- The short end of a lamp's arm carries a ball that the user holds to raise and lower the light. This part fixes the ball to the tube.
- The tube is steel, Ø16 × 1.5 mm, cut square and straight for 38 mm. Its end is the datum.
- The ball is steel, Ø45 and 0.36 kg, with a Ø16 flat facing the tube. An M6 stud stands 15.5 mm out of that flat.
- The ball's centre should be 22 mm from the datum.
- The ball's flat is 21 mm from its centre.
- The hand pushes with up to 15 N at the ball's centre, in any direction.
- The arm is powder coated after all hot work.
- 3,000 a year.

The tube's 1.5 mm wall is too thin to hold an M6 thread along its axis, so it needs a plug. I turn one from S235 bar and braze it in.

The plug is Ø12.8 × 14 mm in the 13 mm bore, which leaves a braze gap of 0.1 mm all round. A 0.6 mm chamfer helps it enter. The collar is Ø16, flush with the tube, and stops the plug at the right depth. It is 1 mm thick, which puts the ball's centre at the 22 mm asked for.

The M6 thread runs right through, so the stud engages over 15 mm. The load is small: 15 N × 22 mm = 0.33 N·m at the tube's end.

The model, in CadQuery:

```python
"""Tail insert."""

import cadquery as cq

ARM_D = 16
WALL = 1.5
BRAZE_GAP = 0.2
CHAMFER = 0.6
HEAD_INSERT = dict(plug_d=ARM_D - 2 * WALL - BRAZE_GAP)
ROD_D = 6
TAIL_COLLAR = 1
TAIL_PLUG_L = 14

result = (
    cq.Workplane("XY", origin=(0, 0, -TAIL_COLLAR))
    .circle(ARM_D / 2)
    .extrude(TAIL_COLLAR)
    .faces(">Z")
    .workplane()
    .circle(HEAD_INSERT["plug_d"] / 2)
    .extrude(TAIL_PLUG_L)
    .faces(">Z")
    .edges()
    .chamfer(CHAMFER)
    .faces(">Z")
    .workplane()
    .hole(ROD_D)
)
```
